- Locks the folding joint of a drone's arm by hand, without tools. Stations run outward from the joint's two butting faces.
- Inboard half: 49.4 mm diameter, with an M52 x 2 outside thread from -26 to -14 mm.
- Outboard half: 49.4 mm diameter up to a shoulder at 18 mm, then guide beads of 46.8 mm. An O-ring at 22.5 mm stands 47.6 mm in diameter.
- To free the joint, the part slides 46 mm outward over the beads.
- It must press the shoulder inward and hold the faces shut against 250 N of lift, 460 mm outboard.
- Wet, gritty hands; constant vibration.
- 800 a year.

The lift tries to open the joint with 115 N m. A threaded sleeve with an inner lip closes it all round: the thread pulls on one half, the lip pushes the shoulder of the other. It is turned from 6061-T6 tube, 58 mm across and 50 mm long.

The lip has a 47 mm bore, so it glides on the beads and squeezes the O-ring, which then resists turning. It touches the shoulder on a ring 0.9 mm wide, at about 70 MPa. The thread's lead angle is only 0.7°, so load cannot unscrew it.

Fourteen flutes, 1.4 mm deep, give wet fingers a grip. They leave 1.4 mm of wall over the thread's relief. Even if the whole ring were that thin, it would see 37 MPa. A cone behind the thread centres the collar as it comes home.

CAD program (CadQuery, mm):

```python
"""Lock collar."""

import cadquery as cq

BARREL_D = 49.4
COLLAR_THREAD = 52
THREAD_FROM = -26
THREAD_TO = -14
FLANGE_L = 18
COLLAR_D = 58
COLLAR_END = 24
COLLAR_LIP = 47
FLUTES, FLUTE_R, FLUTE_DEPTH, FLUTE_FROM = 14, 6.35, 1.4, -21
COLLAR_OUT = [(COLLAR_D - 1, THREAD_FROM), (COLLAR_D, THREAD_FROM + 0.5), (COLLAR_D, 15), (53, COLLAR_END)]
COLLAR_IN = [(COLLAR_THREAD + 2, THREAD_FROM), (COLLAR_THREAD, THREAD_FROM + 1), (COLLAR_THREAD, THREAD_TO + 1), (COLLAR_THREAD + 0.4, THREAD_TO + 1), (COLLAR_THREAD + 0.4, THREAD_TO + 5),
             (BARREL_D + 0.15, THREAD_TO + 7), (BARREL_D + 0.15, FLANGE_L), (COLLAR_LIP + 0.6, FLANGE_L), (COLLAR_LIP, FLANGE_L + 1), (COLLAR_LIP, COLLAR_END)]


def half_section(outer, inner):
    """Half the section of a turned piece, from its (diameter, station) lists."""
    return [(s, d / 2) for d, s in outer + inner[::-1]]


collar = (
    cq.Workplane("XY")
    .polyline(half_section(COLLAR_OUT, COLLAR_IN))
    .close()
    .revolve(360, (0, 0, 0), (1, 0, 0))
)

flutes = (
    cq.Workplane("YZ")
    .workplane(offset=FLUTE_FROM)
    .polarArray(COLLAR_D / 2 - FLUTE_DEPTH + FLUTE_R, 0, 360, FLUTES)
    .circle(FLUTE_R)
    .extrude(COLLAR_END - FLUTE_FROM)
)

result = collar.cut(flutes)
```
